Four 18.4 mm battery cells lie across a server pack with their axes at z 17.6 and y 15.5, 34.2, 52.9 and 71.6, and need a lid that keeps them down and lets air through (y back and z up from one datum, x from the centreline). It sits on a body 70 mm wide at z 18, from y 3.5 to 89.5, which offers 5 mm wide grooves with ceilings at z 11.15, inside the front wall at x ±24 and inside both side walls at y 84.7; above the two front grooves, channels 0.6 mm deep run from the rim down to z 13.2, so that a barb passes the first cell unbent; two 1.1 mm foam pads on the cells, whose tops are at z 26.8, should be squeezed by about a third. Air arrives from the front above z 14.5, nothing may rise above z 40, and 20,000 are needed a year, to UL 94 V-0 and without loose fasteners.

The lid has to press lightly, breathe and go on without screws. It is an injection moulding in PC-ABS V0 with 1.5 mm walls, 1.65 mm over the cells; three slides, at the nose and both sides, form the windows and barbs.

The inner top lies at z 27.35 over the cells. With the lid pressed down on its rim, that leaves 0.55 mm and squeezes the foam by half. But the barbs' tops, at z 11, have 0.15 mm of play under the grooves' ceilings, and the foam lifts the lid by that much: the gap grows to 0.7 mm and the squeeze settles at 36%. This is why the top wall is 1.65 mm thick here: at 1.5 mm, the lifted lid would leave 0.85 mm and squeeze the foam by only 23%, short of the third that is asked for. Eight 4.6 mm windows in the rounded nose take air in. Twenty 4 mm vents stand in three rows over the valleys between cells, where air can rise, and tapered side openings face the same valleys.

Four tabs, 1.1 mm thick, hang below the rim with 0.5 mm barbs. Bent by 0.5 mm over 7 mm, they see 1.5 x 1.1 x 0.5 / 49 = 1.7% strain, once, at assembly. Their roots run up the wall as ribs.

The part in FreeCAD (millimetres):

```python
"""Cover."""

import FreeCAD as App
import Part
from FreeCAD import Vector
from math import cos, radians, sin, tan

WALL = 1.5
TOP_WALL = 1.65  # over the cells; the extra 0.15 makes up for the barbs' play, by which the foam lifts the cover
DRAFT = 1
EDGE_R = 0.7
LEAN = tan(radians(DRAFT))
CELL_PITCH = 18.7
CELL_Y = 15.5
CELL_YS = [CELL_Y + i * CELL_PITCH for i in range(4)]
VALLEYS = [y + CELL_PITCH / 2 for y in CELL_YS]
HALF_W, NOSE_Y, NOSE_R, SEAM_Z, TOP_Z = 35, 3.5, 9.5, 18, 29
SLOPE_Y, STEP_Y, STEP_Z, COVER_Y, REBATE = 74.5, 80.5, 27, 89.5, (1.2, 0.7)
VENT, VENT_PITCH, VENT_ROWS, WINDOW, WINDOW_Z = 4, 8, (6, 8, 6), (4.6, 4.6), 24
DIMPLE_X, DIMPLE_YS = 30.5, (15, 86)
PORT_W = 8.2
PORT_TIP = 1
UPPER_PORT = (26.8, 21.3)
REAR_PORT = (25.2, 21.5)
SNAP_W, SNAP_T, SNAP_Z, SNAP_BARB, SNAP_X, SNAP_Y = 4.4, 1.1, 11, 0.5, 24, 84.7


def drafted(xs, ys, z0, z1):
    """A box that has its full size at z0 and narrows toward z1."""
    a, b, h = (xs[1] - xs[0]) / 2, (ys[1] - ys[0]) / 2, abs(z1 - z0)
    n = h * LEAN
    box = Part.makeWedge(-a, 0, -b, n - b, n - a, a, h, b, b - n, a - n)
    box.Placement = App.Placement(Vector(sum(xs) / 2, sum(ys) / 2, z0),
                                  App.Rotation(Vector(1, 0, 0), 90 if z1 > z0 else -90))
    return box


def profile_x(points, x, length):
    """A (y, z) outline, extruded along X from x."""
    outline = Part.makePolygon([Vector(x, y, z) for y, z in points + points[:1]])
    return Part.Face(outline).extrude(Vector(length, 0, 0))


def dimples(places, d):
    """Shallow dishes in a face that looks up."""
    return [Part.makeCone(d / 4, d / 2, 0.4, Vector(x, y, z - 0.4)) for x, y, z in places]


def side_ports(base, tip, rear):
    """Triangular openings in the valleys between the cells; the last is half of one."""
    outlines = [[(y - PORT_W / 2, base), (y + PORT_W / 2, base),
                 (y + PORT_TIP / 2, tip), (y - PORT_TIP / 2, tip)] for y in VALLEYS[:3]]
    y = VALLEYS[3]
    outlines.append([(y - PORT_W / 2, rear[0]), (y, rear[0]), (y, rear[1]), (y - PORT_TIP, rear[1])])
    ports = []
    for outline in outlines:
        port = profile_x(outline, HALF_W - 2, 2)
        ports.append(port.makeFillet(0.3, [e for e in port.Edges if e.BoundBox.XLength > 1]))
    return Part.makeCompound(ports)


def window_outline(y, r):
    """A window's outline at y, with corners of radius r about fixed centres."""
    cx, cz = WINDOW[0] / 2 - 0.9, WINDOW[1] / 2 - 0.9
    arcs = []
    for i, (sx, sz) in enumerate([(1, 1), (-1, 1), (-1, -1), (1, -1)]):
        arcs.append([Vector(sx * cx + r * cos(radians(a)), y, WINDOW_Z + sz * cz + r * sin(radians(a)))
                     for a in (90 * i, 90 * i + 45, 90 * i + 90)])
    edges = []
    for arc, following in zip(arcs, arcs[1:] + arcs[:1]):
        edges += [Part.Arc(*arc).toShape(), Part.makeLine(arc[2], following[0])]
    return Part.Wire(edges)


def nose_windows():
    depth = NOSE_Y + 6.5
    window = Part.makeLoft([window_outline(0, 0.9), window_outline(depth, 0.9 - depth * LEAN)], True, True)
    return Part.makeCompound([window.translated(Vector((i - 3.5) * VENT_PITCH, 0, 0)) for i in range(8)])


def nose_crescent():
    """A shallow relief in each side face, along the round of the nose."""
    def at(r, angle, along=0):
        c, s = cos(radians(angle)), sin(radians(angle))
        return Vector(HALF_W - 0.5, NOSE_Y + NOSE_R + r * c - along * s, TOP_Z - NOSE_R + r * s + along * c)

    outer, inner = NOSE_R - 2 + 1.1 / 2, NOSE_R - 2 - 1.1 / 2
    start, end = 135, 172
    middle = (start + end) / 2
    arcs = [
        Part.Arc(at(outer, start), at(outer, middle), at(outer, end)),
        Part.Arc(at(outer, end), at(NOSE_R - 2, end, 1.1 / 2), at(inner, end)),
        Part.Arc(at(inner, end), at(inner, middle), at(inner, start)),
        Part.Arc(at(inner, start), at(NOSE_R - 2, start, -1.1 / 2), at(outer, start)),
    ]
    return Part.Face(Part.Wire([arc.toShape() for arc in arcs])).extrude(Vector(0.5, 0, 0))


def cover_body(inset):
    """The cover's outer form, or with inset = WALL the room in it."""
    top = TOP_Z - (TOP_WALL if inset else 0)
    side = [(NOSE_Y + inset, SEAM_Z), (COVER_Y + 1, SEAM_Z), (COVER_Y + 1, STEP_Z - inset), (STEP_Y - inset / 6, STEP_Z - inset),
            (SLOPE_Y - inset / 6, top), (NOSE_Y + inset + (TOP_Z - SEAM_Z) * LEAN, top)]

    def bend(edge):
        c = edge.CenterOfMass
        return abs(c.x) < 1 and SLOPE_Y - 1 < c.y < STEP_Y + 1 and c.z > SEAM_Z + 1

    def rounded(edge):
        c = edge.CenterOfMass
        return abs(c.z - SEAM_Z) > 0.01 and (abs(c.x) > 1 or c.y > STEP_Y + 5)

    body = profile_x(side, -HALF_W, 2 * HALF_W)
    body = body.makeFillet(6, [e for e in body.Edges if bend(e)])
    corner = Vector(0, NOSE_Y + inset, top)
    nose = min(body.Edges, key=lambda e: (e.CenterOfMass - corner).Length)
    body = body.makeFillet(NOSE_R - inset, [nose])
    body = body.common(drafted((inset - HALF_W, HALF_W - inset), (0, COVER_Y - inset), SEAM_Z, TOP_Z + 1))
    return body.makeFillet(EDGE_R, [e for e in body.Edges if rounded(e)])


SNAPS = [App.Placement(Vector(side * SNAP_X, NOSE_Y, 0), App.Rotation()) for side in (-1, 1)] + [
    App.Placement(Vector(side * HALF_W, SNAP_Y, 0), App.Rotation(Vector(0, 0, 1), side * 90)) for side in (-1, 1)]


def snap_tab(rise):
    # A barbed tab under the cover's rim, with the wall's outer face at y = 0
    out, tip = WALL, SNAP_Z - 2
    tab = profile_x(
        [(out, SEAM_Z), (out, SNAP_Z), (out - SNAP_BARB, SNAP_Z), (out - SNAP_BARB, SNAP_Z - 0.5), (out, tip),
         (out + SNAP_T - 0.5, tip), (out + SNAP_T - 0.15, tip + 1), (out + SNAP_T, SEAM_Z)],
        -SNAP_W / 2, SNAP_W)
    tab = tab.common(drafted((-SNAP_W / 2, SNAP_W / 2), (0, 2 * WALL), SEAM_Z, tip))
    # The root widens upward along the wall
    grow = rise * LEAN
    root = drafted((-SNAP_W / 2 - grow, SNAP_W / 2 + grow), (WALL - 0.2 - grow, WALL + SNAP_T + grow),
                   SEAM_Z + rise, SEAM_Z)
    return tab.fuse(root).removeSplitter()


cover = cover_body(0).cut(cover_body(WALL))
for place, rise in zip(SNAPS, (6, 6, 8, 8)):
    tab = snap_tab(rise)
    tab.Placement = place.multiply(tab.Placement)
    cover = cover.fuse(tab).removeSplitter()

rebate = Part.makeBox(REBATE[0], COVER_Y, REBATE[1], Vector(HALF_W - REBATE[0], 0, TOP_Z - REBATE[1]))
for tool in (rebate, side_ports(*UPPER_PORT, REAR_PORT), nose_crescent()):
    cover = cover.cut(tool).cut(tool.mirror(Vector(0, 0, 0), Vector(1, 0, 0)))

cover = cover.cut(nose_windows())
vent = Part.makeBox(VENT, VENT, TOP_WALL, Vector(-VENT / 2, -VENT / 2, TOP_Z - TOP_WALL))
vent = vent.makeFillet(0.6, [e for e in vent.Edges if e.BoundBox.ZLength > 1])
for y, count in zip(VALLEYS, VENT_ROWS):
    vents = [vent.translated(Vector((i - (count - 1) / 2) * VENT_PITCH, y, 0)) for i in range(count)]
    cover = cover.cut(Part.makeCompound(vents))
for dimple in dimples([(side * DIMPLE_X, y, z) for side in (-1, 1) for y, z in zip(DIMPLE_YS, (TOP_Z, STEP_Z))], 3.4):
    cover = cover.cut(dimple)

result = cover.removeSplitter()
Part.show(result)
```
